Background: the first bone of a robotic finger, between knuckle and middle joint. Datum: knuckle axis, X to the middle joint, Z toward the palm side.

- 3 mm joint pins at X = 0 and X = 32. The parts on them, with their bushes, fill 13 mm of width at each joint.
- A 4 mm wide sector on the knuckle pin pushes a 2 mm cross pin at (5.2, -1.2) with up to 630 N. That pin must shear beside the sector and not bend. Only a press fit in one cheek, H7/s6, holds it in.
- In a fist the knuckle's bracket offers two stop faces, at Z = 1 from X = 6.2 to 8.2, each 3.1 mm wide on either side of a 4.3 mm slot.
- On a straight finger the bracket's front face stands at X = 3.4. It must stop the finger from bending backward.
- Leaning: 250 N at the middle joint, 32 mm from the knuckle, goes into those stops.
- Links and a spring run lengthwise through the middle.
- A back guard hangs on two 2 mm pins at (12.5, -9.5) and (15.7, -9.5).
- Fingers stand 21 mm apart.
- Exposed to sweat. 1,200 a year.

Leaning decides the material: 250 N × 32 mm is 8 N m, and the stops lie about 7 mm from the knuckle, so they take 1.1 kN on some 12 mm². That is 95 MPa, and twice as much if one finger takes the whole load. I use 7075, milled and anodised.

Two cheeks of 2 mm stand 13 mm apart, which makes the segment 17 mm wide and leaves 4 mm to the next one for the pins' heads. A bridge on the palm side, 8 mm long, ties them together and leaves the middle open for links and spring.

Near the knuckle, two jaws reach in from the cheeks to a 4.1 mm gap. They hold the cross pin right beside the sector, so it is loaded in shear. Their tops lie at Z = 1 and land on the bracket's stops. Their heels, at X = 3.6, meet its front face within 3° past straight.

All pin holes are drilled through the solid block first, so both cheeks line up. The cross pin's hole is then reamed to 2 H7 for its press fit, and plugged while the part is anodised. Outer edges have a 0.8 mm chamfer.

The model, in CadQuery:

```python
"""First segment. Two cheeks, a bridge on the palm side, and two jaws: their heels meet the bracket as the open stop, their tops its lugs in a fist."""

import cadquery as cq

FIRST_LENGTH = 32
PIN_D = 3
DOWEL_D = 2
LEAD_IN = 0.3
FORK_WIDTH, FORK_GAP = 17, 13
DRIVE_PIN = (5.2, -1.2)
GUARD_PINS = [(12.5, -9.5), (15.7, -9.5)]
JAW_X, JAW_Z, JAW_GAP, JAW_R = (3.6, 8.1), (-3.8, 1), 4.1, 1.6  # a fork's jaws hold the drive pin right beside the sector
SEGMENT_SIDE = [(-5.5, 5.5, 5.4), (-5.5, -5.5, 5), (7, -12, 6), (24, -12, 8), (37, -4, 5), (37, 5, 4.8), (27, 5, 3.2),
                (23.5, 7.5, 3), (15, 7.5, 6), (9, 5.5, 8)]
BRIDGE_X, BRIDGE_Z, SEGMENT_EDGE = (15.5, 23.5), 5, 0.8


def outline(corners):
    """A sketch through corners (u, v) or (u, v, radius)."""
    points = [c[:2] for c in corners]
    sketch = cq.Sketch().polygon(points + points[:1])
    for u, v, *radius in corners:
        if radius:
            sketch.vertices(cq.selectors.NearestToPointSelector((u, v, 0))).fillet(radius[0]).reset()
    return sketch


def block(xs, ys, zs):
    size = [b - a for a, b in (xs, ys, zs)]
    return cq.Workplane("XY").box(*size, centered=False).translate((xs[0], ys[0], zs[0]))


def both_ways(half):
    return (-half, half)


def fork_room(x0, x1, radius):
    return outline([(x, s * FORK_GAP / 2, radius) for x, s in ((x0, -1), (x1, -1), (x1, 1), (x0, 1))])


def bridge_ends():
    return [fork_room(-9, BRIDGE_X[0], 3.2), fork_room(BRIDGE_X[1], 41, 3.2)]


def jaw_room():
    """In plan, what is cut away behind, between and before the jaws."""
    (x0, x1), cheek, jaw = JAW_X, FORK_GAP / 2, JAW_GAP / 2
    half = [(-9, cheek, JAW_R), (x0, cheek, JAW_R), (x0, jaw), (x1, jaw), (x1, cheek, JAW_R), (BRIDGE_X[0] - 1.5, cheek, JAW_R)]
    return outline(half + [(x, -y, *r) for x, y, *r in reversed(half)])


part = (
    cq.Workplane("XZ", origin=(0, FORK_WIDTH / 2, 0))
    .placeSketch(outline(SEGMENT_SIDE))
    .extrude(FORK_WIDTH)
    .faces("|Y")
    .edges()
    .chamfer(SEGMENT_EDGE)
)

for xs, zs in (((-10, 40), (-15, JAW_Z[0])), ((11, 40), JAW_Z), ((-10, 40), (JAW_Z[1], BRIDGE_Z))):
    part = part.cut(block(xs, both_ways(FORK_GAP / 2), zs))
part = part.cut(
    cq.Workplane("XY", origin=(0, 0, JAW_Z[0])).placeSketch(jaw_room()).extrude(JAW_Z[1] - JAW_Z[0])
)
for room in bridge_ends():
    part = part.cut(cq.Workplane("XY", origin=(0, 0, BRIDGE_Z)).placeSketch(room).extrude(5))

# pin holes, chamfered at both mouths
for side in (1, -1):
    mouth = cq.Plane(origin=(0, side * FORK_WIDTH / 2, 0), xDir=(1, 0, 0), normal=(0, side, 0))
    part = (
        part.copyWorkplane(cq.Workplane(mouth))
        .pushPoints([(0, 0), (FIRST_LENGTH, 0)])
        .cskHole(PIN_D, PIN_D + 2 * LEAD_IN, 90, depth=FORK_WIDTH / 2)
    )

dowels = (
    cq.Workplane("XZ", origin=(0, FORK_WIDTH / 2, 0))
    .pushPoints([DRIVE_PIN, *GUARD_PINS])
    .circle(DOWEL_D / 2)
    .extrude(FORK_WIDTH)
)
result = part.cut(dowels)
```
